A round cable, 5.4 mm in diameter, leaves the gearbox of an outdoor actuator through an aluminium wall 2.5 mm thick. We need the piece that seals and supports it there, to IP65 and from −20 to 60 °C.

Take the cable's axis as datum. The wall has an open notch: a half-round of 4 mm radius about the axis, whose sides then lean outward by 3° each. A flat gasket closes the notch 5.2 mm above the axis when the cover is screwed down. Cable and piece are laid in together before that.

In use the cable is tugged and bent by hand, in any direction. The piece may stand out up to 30 mm from the wall. We build 50,000 actuators a year, with one cable each.

The notch is open on one side, so the piece can be laid in whole and squeezed as the cover closes. Rubber suits that. Chloroprene stands weather, and it lets the mould release a flange on each side of the wall.

The neck is 0.3 mm larger than the notch all round, including toward the gasket, so closing the cover seals it. The bore is 5.2 mm, grips the 5.4 mm cable and is bonded to its sheath. Two flanges, 11 mm across and 2.6 mm apart, stop the piece moving in or out.

Outside, a tail reaches 18 mm from the wall and tapers to 7.8 mm, so that the cable doesn't kink at the wall's edge. Four grooves leave 0.9 mm of rubber over the cable and let the tail bend along its length. The bond's hold against a hard tug is to be tested.

The part in build123d (millimetres):

```python
"""Strain relief. z = 0 is the outside of the cover's wall; cover and gasket squeeze the neck, and the bore is a little under the cable."""

import math
from build123d import *

BOX_WALL = 2.5
CABLE_Z = -5.6
CABLE_D = 5.4
RELIEF_NECK, RELIEF_FLANGE, RELIEF_L, RELIEF_SQUEEZE = 8, 11, 18, 0.3
GASKET_GAP = 0.4
COVER_FACE = -GASKET_GAP


def polar(radius, degrees, about=(0, 0)):
    return about[0] + radius * math.cos(math.radians(degrees)), about[1] + radius * math.sin(math.radians(degrees))


def lean(height, degrees):
    return height * math.tan(math.radians(degrees))


def half_section(points, at=(0, 0)):
    """Half of a round section about the upright axis through at, as corners (r, z), or (r, z, fillet)."""
    with BuildSketch(Plane((*at, 0), x_dir=(1, 0, 0), z_dir=(0, -1, 0))) as half:
        with BuildLine():
            Polyline(*[point[:2] for point in points], close=True)
        make_face()
        for r, z, radius in (point for point in points if len(point) > 2):
            fillet(half.vertices().sort_by_distance((r, z))[0], radius)
    return half.sketch


def neck_outline(grow=0.0):
    """The notch in the cover's wall, and the neck of the strain relief that fills it; +y is toward the seam."""
    r, rise = RELIEF_NECK / 2 + grow, COVER_FACE - CABLE_Z + grow
    with BuildSketch() as neck:
        with BuildLine():
            left, right = polar(r, 183), polar(r, -3)
            ThreePointArc(left, (0, -r), right)
            wide = right[0] + lean(rise - right[1], 3)
            Polyline(right, (wide, rise), (-wide, rise), left)
        make_face()
    return neck.sketch


bore, wall = CABLE_D / 2 - 0.1, BOX_WALL + 0.1
with BuildPart() as relief:
    extrude(neck_outline(RELIEF_SQUEEZE), -wall)
    revolve(half_section([(0, -wall - 1.5), (RELIEF_FLANGE / 2, -wall - 1.5), (RELIEF_FLANGE / 2, -wall), (0, -wall)]), Axis.Z)
    revolve(half_section([(0, 0), (RELIEF_FLANGE / 2, 0), (RELIEF_FLANGE / 2, 3), (4.8, 3.7), (3.9, RELIEF_L), (0, RELIEF_L)]), Axis.Z)
    for z in (6, 9, 12, 15):  # grooves let the tail bend
        revolve(half_section([(3.5, z - 0.6), (6, z - 0.7), (6, z + 0.7), (3.5, z + 0.6)]), Axis.Z, mode=Mode.SUBTRACT)
    Cylinder(bore, 3 * RELIEF_L, mode=Mode.SUBTRACT)

result = relief.part
```
